- Weighing pan for a 320 g laboratory balance, at least 80 mm across. It carries boats, paper and vessels.
- It rests on a level support disc, 88.8 mm across with an edge 1.6 mm deep, and lifts off by hand. Heights below count from the top of this disc.
- A loose draught ring, 102 mm inside, surrounds the pan, its top at -2 mm. Stay at least 2 mm clear of it.
- The chamber floor is at -15 mm. In its middle a collar 23 mm across rises to -5 mm round the opening to the mechanism. Liquid leaving the pan must fall outside it.
- Full load is 3.14 N. Somebody will also set down a 2 kg bottle, 19.6 N, and the support may then sink 1.5 mm.
- The pan may weigh 0.5 N. Static charge must drain into the support.
- It is washed in neutral detergent and wiped with 70% ethanol, at 10 to 30 °C.
- 3,000 a year.

Detergent, ethanol and static charge call for bare, corrosion-resistant metal, so the pan is drawn from a disc of 0.6 mm stainless 304 and polished.

The flat middle, 70 mm across, lies on the support. A narrow bottle presses straight through the sheet, which can therefore be thin: the pan weighs about 40 g, or 0.39 N. One wider than 70 mm stands on the rim, on its slope up to 83 mm and on its top beyond; that is to be tested.

Round the flat the rim rises 1.4 mm, so a small spill of about 5 ml stays on the pan (π × 35² × 1.4 mm³). At 91 mm across, the pan clears the ring by 5.5 mm all round.

A skirt turns down to 5 mm below the support's top. It is 89.8 mm inside, which leaves 0.5 mm round the support to centre the pan and still let it lift off. Liquid drips from the skirt's edge, some 33 mm outside the collar. With the support sunk 1.5 mm, that edge is still 8.5 mm above the floor. Bends have a 2 mm radius on the upper face.

CAD program (CadQuery, mm):

```python
"""Pan. The top of the support disc lies at z = 98."""

import math

import cadquery as cq

PAN_T = 0.6
SUPPORT_TOP = 98
PAN_LINE = [(0, SUPPORT_TOP + PAN_T), (35, SUPPORT_TOP + PAN_T), (41.5, 100), (45.5, 100), (45.5, 93)]


def sheet_section(line, thickness, radius):
    """The section of a sheet that lies to the right of the line, which is rounded by the radius."""
    points = [cq.Vector(x, y) for x, y in line]
    directions = [(b - a).normalized() for a, b in zip(points, points[1:])]
    offsets = [cq.Vector(d.y, -d.x) * thickness for d in directions]

    # start and end of the arc at each corner, on both sides of the sheet
    left, right = [], []
    for i in range(1, len(directions)):
        before, after = directions[i - 1], directions[i]
        setback = radius * math.tan(before.getAngle(after) / 2)
        start = points[i] - before * setback
        end = points[i] + after * setback
        left.append((start, end))
        right.append((start + offsets[i - 1], end + offsets[i]))

    section = cq.Workplane("XZ").moveTo(points[0].x, points[0].y)
    for start, end in left:
        section = section.lineTo(start.x, start.y).tangentArcPoint((end.x, end.y), relative=False)
    section = section.lineTo(points[-1].x, points[-1].y)

    corner = points[-1] + offsets[-1]
    section = section.lineTo(corner.x, corner.y)
    for start, end in reversed(right):
        section = section.lineTo(end.x, end.y).tangentArcPoint((start.x, start.y), relative=False)
    corner = points[0] + offsets[0]
    return section.lineTo(corner.x, corner.y).close()


line = PAN_LINE
thickness = PAN_T

shell = sheet_section(line, thickness, 2).revolve(360, (0, 0, 0), (0, 1, 0))

result = shell
```
